Dirty air in a floor robot passes from a fixed throat into a removable dust bin, and this part closes the joint between them. Both faces are flat and parallel, 2.3 mm apart when the bin is in place, and each has a window of 58 by 16 mm with 2 mm corners. The throat's face offers at least 3 mm of flat rim round its window. The bin slides in and out along the faces every few days, and the seal must add no more than about 6 N to the force that squeezes it sideways. The air inside is up to 4 kPa below the room's and carries dust and some damp. One is needed per robot, 50,000 a year.

A bin that slides past the seal calls for something soft that springs back, so I take foam with a slip film. Rubber would press far harder for the same error in the gap.

The ring is 3 mm thick in a 2.3 mm gap, so it is squeezed by about a quarter and still touches if the gap opens by half a millimetre. At that squeeze the foam presses with about 15 kPa, against 4 kPa of suction. The ring is 2.5 mm wide, 63 by 21 mm outside, with an area of about 380 mm². That makes 380 x 0.015 = 5.7 N, within the limit; a wider ring would exceed it.

The hole matches the windows, so no edge stands in the air. A flat ring is cut from sheet on a steel-rule die, and it is glued to the throat, where the moving bin can't carry it off.

The model, in CadQuery:

```python
"""Inlet gasket."""

import cadquery as cq

INLET_W = 58
INLET_Z = (54, 70)
SEAL_W = 2.5
INLET_SEAL = 3


def inlet(more=0):
    return (
        cq.Workplane("XY", origin=(0, (INLET_Z[0] + INLET_Z[1]) / 2, 0))
        .rect(INLET_W + 2 * more, INLET_Z[1] - INLET_Z[0] + 2 * more)
        .extrude(INLET_SEAL)
        .edges("|Z")
        .fillet(2 + more)
    )


result = inlet(SEAL_W).cut(inlet())
```
